- The bottom of a free-standing sheet steel station for cartons; it stiffens the shell and takes the levelling feet.
- Datum: the station's centre, on the part's underside.
- Shell: 1.5 mm sheet, 383 x 397 mm inside, with inner bend radii of 1.5 mm. Its lower edge is level with the underside.
- Feet: M10 studs with 42 mm pads, screwed in from below. The pads may not stand out past the shell's outside, 386 x 400 mm, and should stand as far apart as that allows.
- Load: 22 kg with cartons. On an uneven floor two feet may carry it all.
- Hands reach under the edge to shift the station.
- Indoors, washed floors; the shell is white.
- 100 a year.

The feet go as far into the corners as their pads allow: a 344 x 358 mm pattern brings the 42 mm pads flush with the shell's outside. Two feet may each carry 22 × 9.81 / 2 = 108 N, which is little, but the thread needs more than thin sheet. I use 4 mm S235 with 12.5 mm holes that centre M10 weld nuts on the upper side.

The plate is 383 x 397 mm and fills the shell, so it squares the shell up for welding. Its 2 mm corners clear the shell's bends.

The middle does no work. A 270 x 280 mm opening takes out 2.4 kg of the 4.8 and leaves a frame at least 56 mm wide round the edge. The plate is cut by laser, the edges of its underside are broken for the hands, and it is coated white with the welded shell.

The part in OpenSCAD (millimetres):

```openscad
// Station floor.

$fn = 96;
eps = 0.01;

WELD_HOLE = 12.5;  // takes a weld nut's centring collar
SKIN = 1.5;
STATION_SIZE = [386, 400];
STATION_FEET = [344, 358];
STATION_FLOOR_T = 4;
STATION_INSIDE = [STATION_SIZE[0] - 2 * SKIN, STATION_SIZE[1] - 2 * SKIN];
opening = [270, 280];
opening_radius = 20;
radius = 2;

module rounded(size, r) {
    offset(r = r) offset(delta = -r) square(size, center = true);
}

module grid(size) {
    for (i = [-1, 1], j = [-1, 1])
        translate([i * size[0] / 2, j * size[1] / 2]) children();
}

difference() {
    linear_extrude(STATION_FLOOR_T) rounded(STATION_INSIDE, radius);

    translate([0, 0, -eps]) linear_extrude(STATION_FLOOR_T + 2 * eps) {
        rounded(opening, opening_radius);
        grid(STATION_FEET) circle(d = WELD_HOLE);
    }
}
```
